Background: a wheel arm on a warehouse robot rocks on two 15 mm bore bearings between the cheeks of a welded fork. The pin joins them and must come out for service.

- Cheeks 6 mm thick, 78 mm apart inside; inner hole 15 mm, outer hole 20 mm
- Rings on the pin, from the outside: a bush 18 mm long that slides in the outer cheek and stands 1 mm beyond it, bearing 9, spacer 38, bearing 9, collar 11 mm
- All these rings must be clamped against the inner cheek only; the outer cheek must not be squeezed
- Bearing loads: up to 1,300 N each, in opposite directions, 47 mm apart
- A body panel stands 10 mm outside the outer cheek; the pin goes in from that side
- 400 a year

A headed pin with a nut clamps the whole stack. The head presses on the bush, which stands proud of the outer cheek, so that cheek only guides.

From the head to the inner cheek's far face is 85 + 6 = 91 mm. The shank is 90 mm, so the washer bears on the cheek and never on the shank's shoulder. The M12 end is 22 mm long, enough for a washer and a locknut. A 3 mm relief, 9.4 mm across, lets the thread finish clear of the shoulder.

Bending is mild: 61 N m / 84 mm = 727 N at each cheek, times 18.5 mm is 13.5 N m, or 41 MPa in the 14.98 mm shank. The clamping pull in the narrow relief is the reason for 42CrMo4.

The pin is turned, with a centre in its tip for support. The head is 6 mm high, which with the proud bush leaves 3 mm to the panel, and has two flats 19 mm apart for a spanner.

The part in FreeCAD (millimetres):

```python
"""Pivot pin."""

import math
import FreeCAD as App
import Part
from FreeCAD import Vector

PIVOT_BEARING = (15, 32, 9)  # 6002-2RS
SPACER_L = 38
COLLAR_L = 11
CLEVIS_T = 6
CLEVIS_GAP = 2 * COLLAR_L + 2 * PIVOT_BEARING[2] + SPACER_L
BUSH_PROUD = 1
PIN_D, PIN_HEAD, PIN_HEAD_T, PIN_FLATS, PIN_THREAD, PIN_THREAD_L = 14.98, 24, 6, 19, 12, 22
PIN_RELIEF_D, PIN_RELIEF_L, PIN_CENTRE = 9.4, 3, 3
PIN_L = CLEVIS_GAP + 2 * CLEVIS_T + BUSH_PROUD - 1


def half_section(points):
    """A profile of (radius, z) points, to be revolved about z."""
    corners = [Vector(0, r, z) for r, z in points]
    return Part.Face(Part.makePolygon(corners + corners[:1]))


PIN_PROFILE = [(PIN_THREAD / 2 - 1.2, -PIN_L - PIN_THREAD_L), (PIN_THREAD / 2, 1.2 - PIN_L - PIN_THREAD_L),
               (PIN_THREAD / 2, -PIN_L - PIN_RELIEF_L), (PIN_RELIEF_D / 2, -PIN_L - PIN_RELIEF_L),
               (PIN_RELIEF_D / 2, -PIN_L), (PIN_D / 2 - 1, -PIN_L),
               (PIN_D / 2, 1 - PIN_L), (PIN_D / 2, 0), (PIN_HEAD / 2, 0), (PIN_HEAD / 2, PIN_HEAD_T)]

tip = -PIN_L - PIN_THREAD_L
section = half_section([(0, tip + PIN_CENTRE), (PIN_CENTRE * math.tan(math.radians(30)), tip), *PIN_PROFILE, (0, PIN_HEAD_T)])
pin = section.revolve(Vector(0, 0, 0), Vector(0, 0, 1), 360)
for y in (-PIN_FLATS / 2 - PIN_HEAD, PIN_FLATS / 2):
    pin = pin.cut(Part.makeBox(PIN_HEAD, PIN_HEAD, PIN_HEAD_T, Vector(-PIN_HEAD / 2, y, 0)))  # for a spanner

result = pin
Part.show(result)
```
